On top of a mill's hollow column, a plate must hold the vertical ball screw's bearing housing below and its motor above, in line. Positions are from the middle of the column's width (x) and its back face (y, forward).
- Column: 104 wide, 80 deep; M6 threads at x ±44, y 8 and 50; two 4 mm pins at x ±46, y 30, standing 4 proud.
- Screw axis: x 0, y 66.
- Bearing housing: spigot 26 mm in diameter and 3 long; two M5 screws at y 40 and 92.
- Motor: NEMA 23, pilot 38.1 x 1.6, M4 screws on a 47.14 square.
- A rubber stop with an M4 stud hangs at x 29, y 96.
- Screw thrust reaches 1,690 N, up or down.
- A sheet cover slides over the column's sides, so stay within 104 wide.
- 300 a year.

Half of the upward thrust can enter 42 mm in front of the front column screws, and bends the plate there: 845 N x 42 mm = 35 N m. Less the screw heads' recesses and the motor's pilot recess, about 60 mm of full 10 mm thickness remains. That gives 35,000 / (60 x 10² / 6) = 35 MPa, which is low for 6061-T6.

The plate is milled from block in two set-ups, 103 x 105 x 10 mm. It runs forward past the column to carry the rubber stop. The housing's 26 mm bore and the motor's 38.2 mm recess share one axis, so coupling and screw line up without adjustment.

One column pin enters a round socket and the other a slot across the plate, so the pins locate it without having to match in pitch. M6 heads are sunk 4 mm. All other screw holes are threaded in the plate itself, so no loose nuts are needed.

The part in FreeCAD (millimetres):

```python
"""Z motor plate, drawn upside down: z = 0 is its underside, on the column, and the motor's face is at z = -10, so UP points down at the column.
y = 0 lies 28 in front of the column's back face; x runs to the right, seen from the mill's front."""

import FreeCAD as App
import Part
from FreeCAD import Vector

CLEAR = {3: 3.4, 4: 4.5, 5: 5.5, 6: 6.6}  # ISO 273 medium
COUNTERBORE = {3: 6.2, 4: 7.8, 5: 9.5, 6: 11}
DOWEL_FREE = 4.03
DOWEL_SOCKET = 5
DOWEL_SLOT = 5.5
LEAD_IN = 0.5
LEDGE = 52
BLOCK_H = 13
SADDLE = LEDGE + BLOCK_H
PLATE_T = 10
BUFFER_AT = (29, 68)
Z_SADDLE_T = 12
SCREW_LOW = 38
HOUSING_EAR = 26
SPIGOT = 26
NEMA23_SQUARE = 47.14
NEMA23_PILOT = 38.1
COLUMN_HALF = 52
COLUMN_BACK = -28
COLUMN_PORTS, COLUMN_PINS = [(x, y) for x in (-44, 44) for y in (-20, 22)], [(-46, 2), (46, 2)]
UP, DOWN = Vector(0, 0, 1), Vector(0, 0, -1)
SIDES = (-1, 1)


def grid(dx, dy, at=(0, 0)):
    """The corners of a rectangle, or the ends of a line."""
    return sorted({(at[0] + i * dx / 2, at[1] + j * dy / 2) for i in SIDES for j in SIDES})


def on_z(z, points):
    return [Vector(x, y, z) for x, y in points]


def drill(points, out, d, depth):
    return [Part.makeCylinder(d / 2, depth, p, out * -1) for p in points]


def ream(points, out, d, depth):
    """Blind reamed holes; the drill runs further."""
    return drill(points, out, round(d - 0.2, 1), depth + 1) + drill(points, out, d, depth)


def dowel_sockets(pair, out):
    """A hole for the first pin and a slot along x for the second, so that their pitch needn't match."""
    return ream(pair[:1], out, DOWEL_FREE, DOWEL_SOCKET) + [
        slot(pair[1], DOWEL_SLOT, DOWEL_FREE).extrude(out * -DOWEL_SOCKET)
    ]


def counterbore(points, out, size, sink, depth):
    return drill(points, out, CLEAR[size], depth) + drill(points, out, COUNTERBORE[size], sink)


def seat(points, out, d, depth, lead=LEAD_IN):
    """Holes with a 45 degree mouth."""
    mouths = [Part.makeCone(d / 2 + lead, d / 2, lead, p, out * -1) for p in points]
    return drill(points, out, d, depth) + mouths


def slot(middle, length, width):
    r = width / 2
    s = length / 2 - r
    a, b = middle + Vector(-s, -r, 0), middle + Vector(s, -r, 0)
    c, d = middle + Vector(s, r, 0), middle + Vector(-s, r, 0)
    outline = [
        Part.LineSegment(a, b),
        Part.Arc(b, middle + Vector(s + r, 0, 0), c),
        Part.LineSegment(c, d),
        Part.Arc(d, middle + Vector(-s - r, 0, 0), a),
    ]
    return Part.Face(Part.Wire([g.toShape() for g in outline]))


def nema23_mount(ears):
    """The bore for the bearing housing, and the NEMA 23 face outside it."""
    middle = (0, SCREW_LOW)
    return (
        seat(on_z(0, [middle]), UP, SPIGOT, PLATE_T)
        + seat(on_z(-PLATE_T, [middle]), DOWN, NEMA23_PILOT + 0.1, 2)
        + drill(on_z(-PLATE_T, grid(NEMA23_SQUARE, NEMA23_SQUARE, middle)), DOWN, 4, PLATE_T)
        + drill(on_z(0, grid(*ears, middle)), UP, 5, PLATE_T)
        + drill(on_z(0, [BUFFER_AT]), UP, 4, PLATE_T)
    )


depth = SADDLE + Z_SADDLE_T - COLUMN_BACK
width = 2 * COLUMN_HALF - 1
plate = Part.makeBox(width, depth, PLATE_T, Vector(-width / 2, COLUMN_BACK, -PLATE_T))
plate = plate.makeFillet(3, [e for e in plate.Edges if e.BoundBox.ZLength > PLATE_T / 2])

holes = nema23_mount((0, 2 * HOUSING_EAR))
holes += counterbore(on_z(-PLATE_T, COLUMN_PORTS), DOWN, 6, 4, PLATE_T)
holes += dowel_sockets(on_z(0, COLUMN_PINS), UP)
for hole in holes:
    plate = plate.cut(hole)

result = plate.removeSplitter()
Part.show(result)
```
